Riders read their gear through this part, which fills an opening in the top cover of a handlebar shifter; in millimetres from the main post, with z up from the underside of the bracket's deck, the opening's corners are (7.5, −20.5), (−13.2, −21.3), (−15.4, −29), (−20.2, −31.4), (−16.8, −44.1), (−7, −45.6), (10.7, −43.5) and (10.7, −36), rounded in turn at 1, 3, 4, 1.2, 1, 60, 1 and 40 mm radius. Its top continues the cover, whose height at x = −36, 0 and 26 is 11, 20.3 and 17 at y = −20, 18.5, 24.8 and 22 at y = −30, 20.5, 26 and 23.5 at y = −40, and 19, 24.8 and 22.5 at y = −50; the cover's frame is 1.7 mm deep, a floor lies at z = 19.2 under the rear, and a 3.6 mm post at (3.5, −21) ends 3.1 mm below the cover's top. Below it a pointer sweeps out to 44 mm radius about (−12.5, 2), over a loose scale whose top is at z = 20.3 and which must be kept down; 500,000 a year face rain and a 10 N fingertip.

The part has to be clear and survive knocks, so it is moulded in polycarbonate in a polished tool, with a pane 1.5 mm thick.

The pane stands flush in the opening, with play that grows from 0.15 mm at the foot of its low front edge to 0.29 mm at the top of its high rear edge. Below the frame a rim spreads about 0.35 mm beyond the opening, so the cover itself holds the window down and no screw or glue shows. The rim also hides the gate.

A fingertip's push goes into that rim. At the rear it stands on the floor; at the front it is 3 mm deep and comes to rest on the post after 0.1 mm.

Two thin ribs reach down to 0.1 mm above the scale and keep it in place. They start at 44.9 mm radius, 0.9 mm beyond the pointer's tip.

Straight, the ribs, about 4 mm deep, and the pane's 1.7 mm edge would drag in the tool, so both have 1° of draft a side. A rib loses 0.07 mm a side on its way down. The pane's edge narrows upward, and over the 8 mm from its lowest foot to its highest top that adds 0.14 mm to the play.

The model, in CadQuery:

```python
"""Window."""

import math
import cadquery as cq

BAR_ANGLE = 10
BAR_Y = -41
BAR_Z = 6
WALL = 1.4
SHELL_DRAFT = 0.8
DRAFT = 1  # of the pane's edge and the ribs
CROWN_ROWS = [(-50, 19, 24.8, 22.5), (-40, 20.5, 26, 23.5), (-30, 18.5, 24.8, 22), (-20, 11, 20.3, 17), (-9, 4, 15.7, 12), (3, 3, 12.3, 8.5), (15.6, 2, 9.5, 6.5)]  # y, heights left, middle and right
SCOOP_AT, SCOOP_R = (-35.5, -18, 26), 20
WINDOW = [(7.5, -20.5, 1), (-13.2, -21.3, 3), (-15.4, -29, 4), (-20.2, -31.4, 1.2), (-16.8, -44.1, 1), (-7, -45.6, 60), (10.7, -43.5, 1), (10.7, -36, 40)]
RIM_DROP = 3
ARCH_R = 11.8
PIVOT = (-12.5, 2)
POINTER_Z = 6
POINTER_ARM = [(1.8, POINTER_Z), (7, POINTER_Z), (26, 13.3), (35.5, 21.2), (44, 21.2), (44, 22.2), (34.6, 22.2), (25, 15.2), (7, 8), (1.8, 8)]
SCALE_Z = BAR_Z + ARCH_R + WALL + 0.1
SCALE_T = 1
SCALE_RIBS, RIB_R = (-86, -70), POINTER_ARM[4][0] + 0.9  # clear of the pointer's tip
RIB_TOP = 24.9  # inside the pane, above both ribs


def outline(plane, corners, inset=0):
    """A polygon of (x, y, corner radius), with its sides set in by inset."""
    points = [cq.Vector(*c[:2]) for c in corners]
    way = 1 if sum(a.cross(b).z for a, b in zip(points, points[1:] + points)) > 0 else -1
    bends = []
    for before, at, after, (*_, r) in zip(points[-1:] + points, points, points[1:] + points, corners):
        u, v = (before - at).normalized(), (after - at).normalized()
        half, inward = math.acos(u.dot(v)) / 2, (u + v).normalized()
        convex = way if v.cross(u).z > 0 else -way
        at = at + inward * (convex * inset / math.sin(half))
        r = max(r - convex * inset, min(r, 0.25))
        if r:
            bends.append([at + u * (r / math.tan(half)), at + inward * (r / math.sin(half) - r), at + v * (r / math.tan(half))])
        else:
            bends.append([at])
    wire = plane.moveTo(bends[-1][-1].x, bends[-1][-1].y)
    for bend in bends:
        wire = wire.lineTo(bend[0].x, bend[0].y)
        if len(bend) > 1:
            wire = wire.threePointArc((bend[1].x, bend[1].y), (bend[2].x, bend[2].y))
    return wire.close()


def prism(corners, z0, z1, inset=0, draft=0):
    """An outline that narrows by draft from z0 to z1."""
    bottom = outline(cq.Workplane("XY", origin=(0, 0, z0)), corners, inset)
    if not draft:
        return bottom.extrude(z1 - z0)
    top = outline(cq.Workplane("XY", origin=(0, 0, z1)), corners, inset + abs(z1 - z0) * math.tan(math.radians(draft)))
    return cq.Workplane(obj=cq.Solid.makeLoft([bottom.val(), top.val()], True))


def rib(angle):
    """A rib that narrows from the pane down to its foot, which starts at RIB_R, just above the scale."""
    foot = SCALE_Z + SCALE_T + 0.1
    start = RIB_R - (RIB_TOP - foot) * math.tan(math.radians(DRAFT))
    ends = [(start, angle), (50, angle), (50, angle + 1.2), (start, angle + 1.2)]
    corners = [(PIVOT[0] + r * math.cos(math.radians(a)), PIVOT[1] + r * math.sin(math.radians(a)), 0) for r, a in ends]
    return prism(corners, RIB_TOP, foot, draft=DRAFT)


def crown(drop=0):
    """All that lies under the cover's top, lowered by drop."""
    rows = [
        cq.Workplane("XZ", origin=(0, y, 0))
        .moveTo(-36, left - drop)
        .threePointArc((0, middle - drop), (26, right - drop))
        .lineTo(26, -10)
        .lineTo(-36, -10)
        .close()
        .val()
        for y, left, middle, right in CROWN_ROWS
    ]
    return cq.Workplane(obj=cq.Solid.makeLoft(rows))


def bar_room(grow=0):
    """The room for the handlebar below the window; grown by WALL, it reaches up to the floor that the rim stands on."""
    r = ARCH_R + grow
    corners = [(BAR_Y + r + 0.5, -24, 0), (BAR_Y + r - 0.2, BAR_Z + r, r), (-70, BAR_Z + r, 0), (-70, -24, 0)]
    return outline(cq.Workplane("YZ"), corners).extrude(50, both=True).rotate((0, 0, 0), (0, 0, 1), BAR_ANGLE)


def scoop(grow=0):
    """A round hollow in the cover's outside, off the window's left front; grown, it keeps the rim clear of the cover's wall there."""
    return cq.Workplane(cq.Plane(SCOOP_AT, (-1, 0, 0), (0, 1, 0))).sphere(SCOOP_R + grow)


def under_window():
    """The window stands on the floor at the rear, and lets the pointer in at the front."""
    front = prism([(-35, -5, 0), (-35, -40, 0), (25, -30, 0), (25, -5, 0)], -5, 28)
    return bar_room(WALL).union(crown(RIM_DROP).intersect(front))


# rim under the cover's frame
rim = prism(WINDOW, 12, 28, -0.5, SHELL_DRAFT).intersect(crown(1.2 * WALL + 0.05).cut(scoop(WALL + 0.05)))

result = (
    prism(WINDOW, 12, 28, 0.05, DRAFT)  # leaves 0.15 mm of play where the pane's edge is lowest
    .intersect(crown())
    .union(rim)
    .cut(prism(WINDOW, 12, 28, 0.8, SHELL_DRAFT).intersect(crown(1.5)))
    .cut(under_window())
)
for angle in SCALE_RIBS:  # keep the scale on its pegs
    result = result.union(rib(angle).intersect(prism(WINDOW, 12, 28, 0.4)))
```
